A robot's control cabinet needs a flush door that also shows and carries its air equipment. Datum: centre of the outer face, seen from the front.

- Wall opening 506 × 486 mm, with an even gap all round. Rubber strips, 2 mm thick and glued behind the 2 mm wall, close the gap and press 0.3 mm against the door's edges.
- Pivots: two 6 mm shoulder screws at x = −236, 10 mm behind the face, driven from inside the door up and down into the frame. The door swings 110°.
- A fixed stop meets the latch edge 24 mm behind the face.
- Latch: 15.6 mm barrel at (197, 40); M4 screws at y = 15 and −42 on the same x.
- An equipment tray, 283 × 327 mm inside its mouth, is welded to the back, centred at (0, −1), and must be visible and reachable from outside. Loaded, it weighs about 4 kg.
- An M5 earth stud sits on the hinge edge at y = −180.
- Dusty hall, daily handling.
- 1,000 a year.

A flat sheet would twist under a 4 kg tray, so the door is a shallow pan: 1.5 mm DC01, laser-cut and bent, 500 × 480 mm with 24 mm flanges. The flanges stiffen it, land on the stop and hold the pivots in 6.3 mm holes.

The gap is 3 mm a side. The hinge edge swings about a point 17 mm from the wall's edge. With the bend's 3 mm outside radius it reaches at most 16 mm, so the door clears.

The window is 280 × 324 mm, 1.5 mm smaller than the tray's inside on every side, which hides the tray's rim. Each flange ends 1 mm before the next bend begins, so the four bends do not tear at the corners. Left open, this would be a 4 mm square hole through each corner, which the rubber strips do not cover: dust would get in, and the hole's cut edges are sharp. So before the door is painted, a 24 mm length of 4 mm square mild steel bar is welded into each corner and ground smooth to the bends' 3 mm radius; the gap is too wide to fill with weld alone in 1.5 mm sheet. The window's edges and the flanges' rims are broken by 0.3 mm, because hands meet them. The program leaves the bars' inner edges sharp; they must be filed to match before the door is painted.

The part in FreeCAD (millimetres):

```python
"""Left door."""

import FreeCAD as App
import Part
from FreeCAD import Vector

SHEET_EDGE = 0.3
DOOR_W = 500
DOOR_H = 480
DOOR_DEPTH = 24
SHEET_T = 1.5
PIVOT_IN = 14
PIVOT_BACK = 10
LATCH_IN, LATCH_UP, LATCH_HOLE, LATCH_SCREWS = 53, 40, 16, (-25, -82)
WINDOW = (280, 324)
WINDOW_AT = (0, -1)
STUD_HOLE = 5
STRAP_IN = 60
CLEAR = {2.5: 2.9, 3: 3.4, 4: 4.5, 5: 5.5, 6: 6.6, 8: 9, 10: 11}


def drills(table):
    """What the rows of a hole table take away."""
    tools = []
    for at, d, depth in table:
        tool = Part.makeCylinder(d / 2, depth + 0.3, Vector(0, 0, -depth))
        tools.append(tool.transformed(at.toMatrix()))
    return tools


def cut_outs(cuts, reach):
    tools = []
    for x, y, *size in cuts:
        if len(size) == 1:
            tools.append(Part.makeCylinder(size[0] / 2, 2 * reach, Vector(x, y, -reach)))
        else:
            w, h = size
            box = Part.makeBox(w, h, 2 * reach, Vector(x - w / 2, y - h / 2, -reach))
            corners = [e for e in box.Edges if abs(e.CenterOfMass.z) < 0.01]
            tools.append(box.makeFillet(2, corners))
    return tools


CORNER_RELIEF = 1  # between the end of a pan's flange and the bend of the next


def door_cuts(side):
    x = -side * (DOOR_W / 2 - LATCH_IN)
    return [(x, LATCH_UP, LATCH_HOLE), *((x, LATCH_UP + y, CLEAR[4]) for y in LATCH_SCREWS), (*WINDOW_AT, *WINDOW)]


def door_pivots(side):
    """On the door's lower and upper edge, looking away from it."""
    return [
        App.Placement(
            Vector(side * (DOOR_W / 2 - PIVOT_IN), way * DOOR_H / 2, -PIVOT_BACK),
            App.Rotation(Vector(1, 0, 0), -way * 90),
        )
        for way in (-1, 1)
    ]


def door_stud(side):
    """On the door's hinge edge, looking away from it."""
    return App.Placement(
        Vector(side * DOOR_W / 2, STRAP_IN - DOOR_H / 2, -DOOR_DEPTH / 2 - SHEET_T),
        App.Rotation(Vector(0, 1, 0), side * 90),
    )


def door_holes(side):
    return [*((p, 6.3, SHEET_T + 1) for p in door_pivots(side)), (door_stud(side), STUD_HOLE, SHEET_T + 1)]


width = DOOR_W
height = DOOR_H
depth = DOOR_DEPTH
cuts = door_cuts(-1)
holes = door_holes(-1)

setback = 2 * (2 * SHEET_T + CORNER_RELIEF)

# the outside, rounded everywhere but at the rim
block = Part.makeBox(width, height, depth, Vector(-width / 2, -height / 2, -depth))
block = block.makeFillet(2 * SHEET_T, [e for e in block.Edges if e.CenterOfMass.z > -depth + 0.01])

# the inside between each pair of flanges; square bars stay in the corners, ground to the bends' radius
w, h = width - 2 * SHEET_T, height - setback
inside_x = Part.makeBox(w, h, depth, Vector(-w / 2, -h / 2, -depth - SHEET_T))
bends = [e for e in inside_x.Edges if e.CenterOfMass.z > -SHEET_T - 0.01 and abs(e.CenterOfMass.x) > 1]
inside_x = inside_x.makeFillet(SHEET_T, bends)

w, h = width - setback, height - 2 * SHEET_T
inside_y = Part.makeBox(w, h, depth, Vector(-w / 2, -h / 2, -depth - SHEET_T))
bends = [e for e in inside_y.Edges if e.CenterOfMass.z > -SHEET_T - 0.01 and abs(e.CenterOfMass.y) > 1]
inside_y = inside_y.makeFillet(SHEET_T, bends)

tray = block.cut(inside_x.fuse(inside_y).removeSplitter())
for tool in cut_outs(cuts, SHEET_T + 1):
    tray = tray.cut(tool)
tray = tray.removeSplitter()

rims = [e for e in tray.Edges if e.CenterOfMass.z < -depth + 0.01]
opening_edges = [
    e
    for e in tray.Edges
    if e.BoundBox.ZLength < 0.01
    and abs(e.CenterOfMass.x - WINDOW_AT[0]) < WINDOW[0] / 2 + 0.01
    and abs(e.CenterOfMass.y - WINDOW_AT[1]) < WINDOW[1] / 2 + 0.01
]
tray = tray.makeChamfer(SHEET_EDGE, rims + opening_edges)

for tool in drills(holes):
    tray = tray.cut(tool)

result = tray
Part.show(result)
```
